Needed: the moving link between the piston of an air gripper and its two jaws, 800 a year. It moves 17.1 mm vertically. Datum: the channel floor on which it lands, z = 0; x along the jaws, y backward, piston axis at x 0, y 2.8. Sizes in mm, link down.

- Each jaw has a T-slot 4 thick, 18.4 wide, with an 11.2 mouth between ribs 4.6 thick. The slot's outer face crosses z 0 at x ±27.9 and leans inward 37° from vertical. The link must push and pull.
- The cover's underside is at z 25. From it hang a boss 8 × 3 and a 5 mm hardened guide pin on the piston axis, tip at z −1.2.
- Below the floor: a 10 mm bearing hole and a rubber rod seal for 10 mm.
- The piston has a 10 mm pilot ending at z −28.9; its M5 screw reaches 5.9 beyond that.
- Force 531 N up, 477 N down; one jaw may take it all. Greased.

Ramps, shaft and guide bore all slide, so head and shaft are one piece of 16MnCr5: milled from flat bar, turned, case hardened and ground. One piece also keeps the ramps true to the shaft without a joint.

The room under the cover, 25 less 17.1 mm of travel, allows 7.9 mm of head; 7.5 mm leaves 0.4 mm. Each T-head is 3.85 mm thick and 18 mm wide on a 10 mm neck, with 5.1 mm grooves for the jaws' ribs. The sharp ramp tips are cut off at x ±26.5.

The shaft is 9.94 mm, with a 0.2 mm undercut under the head where the wheel runs out and a 20° lead that spares the seal. From above, a counterbore of 8.6 × 3 mm clears the boss. The 5.1 mm bore ends 0.3 mm past the pin's tip with the link up. The M5 hole from below leaves a 1.3 mm web. Both holes must end flat, as modelled: two 140° drill points would take 1.6 mm and meet. At the undercut, 531 N on 51 mm² is 10 MPa. If one jaw takes it all, at most 26.5 mm from the axis, up to 14.1 N m of bending comes on top; on a section modulus of 78 mm³ that is 180 MPa. Together, 190 MPa is about a third of the core's yield strength of some 600 MPa.

The model, in build123d:

```python
"""Wedge."""

import math
from build123d import *

PITCH = {4: 0.7, 5: 0.8, 6: 1.0}
DRILL_POINT = 140  # carbide drills
CHIP_ROOM = 0.7  # a pilot hole goes so much deeper than its reamer
LEAD = 0.3  # lead-in at small holes, and broken edges
JAW_STROKE = 12.7
RAMP = 37  # from the piston's axis
SIN, COS, TAN = (f(math.radians(RAMP)) for f in (math.sin, math.cos, math.tan))
RAMP_PLAY = 0.15  # room for the T-slot to move in the quench, and for its plating
RAMP_TRAVEL = JAW_STROKE + RAMP_PLAY / COS  # along the jaws: a ramp crosses its play before its jaw follows
PISTON_STROKE = RAMP_TRAVEL / TAN
HEIGHT = 61.2
CHANNEL_DEPTH = 25
FLOOR_Z = HEIGHT - CHANNEL_DEPTH
AXIS_Y = 2.8  # the piston's axis lies so far behind the jaws' middle
BORE_TOP = 28.65
SHAFT_HOLE = 10  # it bears on 3.75 above the U-cup and on 1 below it
GUIDE_D = 5
GUIDE_BOSS_D, GUIDE_BOSS_HEIGHT = 8, 3  # under the cover, round the pin's seat
PISTON_LAND = 0.9
PISTON_GROOVE_WIDTH = 2.15
PISTON_RIM = 2 * PISTON_LAND + PISTON_GROOVE_WIDTH
PILOT_DEPTH = 4
BOLT_D = 5
BOLT_THREAD_DEPTH = 7.1
BOLT_CORE_DEPTH = 8.3
END_GAP = 0.25  # the piston's rim keeps so far from both ends of its cylinder
PISTON_Z = BORE_TOP - END_GAP - PISTON_STROKE - PISTON_RIM
WEDGE_Z, WEDGE_HEIGHT, WEDGE_WIDTH, WEDGE_NECK = FLOOR_Z, 7.5, 18, 10  # the head lands on the channel's floor, so that no blow reaches the cylinder's lower end; it clears the cover by 0.4
RAMP_X, WEDGE_TIP_X = 27.8, 26.5  # where the outer ramp would meet the underside, and where it is cut short
ROOT_RADIUS = 0.5  # in the hardened grooves and pockets
TEE_SLOT = 4
WEDGE_GROOVE = 5.1
TEE_T = TEE_SLOT - RAMP_PLAY
SHAFT_D, SHAFT_LEAD, SHAFT_LEAD_ANGLE = SHAFT_HOLE - 0.06, 1, 20
SHAFT_LENGTH = WEDGE_Z - (PISTON_Z + PISTON_RIM - PILOT_DEPTH)
RELIEF_DEPTH, RELIEF_LENGTH, RELIEF_RADIUS, RELIEF_ANGLE = 0.2, 1, 0.4, 30  # a short undercut for the grinding wheel
GUIDE_BORE, GUIDE_BORE_DEPTH = GUIDE_D + 0.1, 26.1
BOSS_ROOM_D = GUIDE_BOSS_D + 0.6  # a counterbore for the cover's boss


def point_length(d):
    return d / 2 / math.tan(math.radians(DRILL_POINT / 2))


def core_depth(d, depth):
    """Where there is room, a blind thread is drilled three pitches deeper than it is tapped."""
    return depth + 3 * PITCH[d]


def pilot(d):
    """The drill that goes before a reamer."""
    return round(d - 0.2, 1)


def turned(*profile):
    """A solid of revolution about z through (diameter, z) points."""
    with BuildPart() as solid:
        with BuildSketch(Plane.XZ):
            with BuildLine():
                Polyline([(d / 2, z) for d, z in profile], close=True)
            make_face()
        revolve(axis=Axis.Z)
    return solid.part


def hole(*steps, lead=0, flat=False):
    """The room of a hole that runs down from z = 0 in (diameter, depth) steps, and ends flat or in the drill's point."""
    profile, top = [(0, 0)] + [(steps[0][0] + 2 * lead, 0)] * bool(lead), lead
    for d, depth in steps:
        profile += [(d, -top), (d, -depth)]
        top = depth
    return turned(*profile, (0, -top - (0 if flat else point_length(d))))


def tapped(d, depth, drilled=None, flat=False):
    return hole((d, depth), (d - PITCH[d], drilled or core_depth(d, depth)), flat=flat)


def ramp_x(z, inward=0):
    """Half the wedge's length at height z, on a line that lies so far inside its outer ramp."""
    return RAMP_X - z * TAN - inward / COS


neck_d, bore_depth = SHAFT_D - 2 * RELIEF_DEPTH, GUIDE_BORE_DEPTH - GUIDE_BOSS_HEIGHT
shaft = turned(
    (0, 0), (neck_d, 0), (neck_d, RELIEF_DEPTH / math.tan(math.radians(RELIEF_ANGLE)) - RELIEF_LENGTH), (SHAFT_D, -RELIEF_LENGTH),
    (SHAFT_D, SHAFT_LEAD - SHAFT_LENGTH), (SHAFT_D - 2 * SHAFT_LEAD * math.tan(math.radians(SHAFT_LEAD_ANGLE)), -SHAFT_LENGTH), (0, -SHAFT_LENGTH))
with BuildPart() as wedge:
    # Head, with a groove behind each ramp on both sides
    with BuildSketch(Plane.XZ):
        with BuildLine():
            Polyline((0, 0), (WEDGE_TIP_X, 0), (WEDGE_TIP_X, (RAMP_X - WEDGE_TIP_X) / TAN), (ramp_x(WEDGE_HEIGHT), WEDGE_HEIGHT), (0, WEDGE_HEIGHT))
            mirror(about=Plane.YZ)
        make_face()
    extrude(amount=WEDGE_WIDTH / 2, both=True)
    chamfer([e for e in wedge.edges() if abs(e.center().Y) > 1 and e.center().Z > LEAD], LEAD)
    for side in (-1, 1):
        across = Plane((side * ramp_x(0, TEE_T + WEDGE_GROOVE / 2), 0, 0), x_dir=(0, 1, 0), z_dir=(side * SIN, 0, -COS))
        with BuildSketch(across):
            with GridLocations(WEDGE_NECK + WEDGE_WIDTH, 0, 2, 1):
                RectangleRounded(WEDGE_WIDTH, WEDGE_GROOVE, ROOT_RADIUS)
        extrude(amount=2 * WEDGE_HEIGHT, both=True, mode=Mode.SUBTRACT)

    # Shaft, with an undercut for the grinding wheel and a lead-in for the U-cup
    with Locations((0, AXIS_Y)):
        add(shaft)
    fillet(wedge.edges().filter_by(GeomType.CIRCLE).sort_by(Axis.Z)[-1], RELIEF_RADIUS)

    # Bore for the guide dowel, thread for the piston screw
    with Locations((0, AXIS_Y, WEDGE_HEIGHT)):
        Hole(BOSS_ROOM_D / 2, GUIDE_BOSS_HEIGHT)
        with Locations((0, 0, -GUIDE_BOSS_HEIGHT)):
            add(hole((GUIDE_BORE, bore_depth), (pilot(GUIDE_D), bore_depth + CHIP_ROOM), lead=LEAD, flat=True), mode=Mode.SUBTRACT)
    with Locations(Location((0, AXIS_Y, -SHAFT_LENGTH), (180, 0, 0))):
        add(tapped(BOLT_D, BOLT_THREAD_DEPTH, BOLT_CORE_DEPTH, flat=True), mode=Mode.SUBTRACT)

result = wedge.part
```
